On each side of an indoor transport vehicle a hole in the bodywork gives access to the screw that holds the drive wheel. This part hides the hole and must come away by hand, without tools or visible fixings. The bodywork there is flat 1.5 mm steel sheet with a 50 mm hole on the wheel's axis; from 20 mm below the axis downward the sheet is also cut away behind the part. A decorative ring, 2.5 mm thick, surrounds the place with an oval opening 80.6 mm long and 70.6 mm high, and the two should finish level. It carries no load beyond a finger's push. Yearly need: 400.

Steel behind the part suggests magnets, which need no visible fixing. The cover is laser-cut from 2.5 mm white acrylic, level with the ring, as an oval of 80 x 70 mm; that leaves 0.3 mm all round.

Two pockets in the back, 6.1 mm across and 1.5 mm deep, take glued 6 x 1.5 mm disc magnets. They lie 32 mm either side of the axis, so each magnet's inner edge is 29 mm out and bears on sheet, clear of the 25 mm radius of the hole. One millimetre of acrylic remains in front of them.

The gap round the oval is too small for a fingernail. Instead, a push on the lowest 15 mm, where there is no sheet behind, tips the cover about the sheet's edge. The magnets sit 20 mm above that edge and let go.

The model, in CadQuery:

```python
"""Hub cover."""

import cadquery as cq

HUB_COVER_AXES = (40, 35)
DISC_THICK = 2.5
HUB_MAGNETS = (-32, 32)
MAGNET_D = 6
MAGNET_THICK = 1.5


def make_hub_cover():
    magnets = (
        cq.Workplane("XY")
        .pushPoints([(x, 0) for x in HUB_MAGNETS])
        .circle(MAGNET_D / 2 + 0.05)
        .extrude(MAGNET_THICK)
    )
    return cq.Workplane("XY").ellipse(*HUB_COVER_AXES).extrude(DISC_THICK).cut(magnets)


result = make_hub_cover()
```
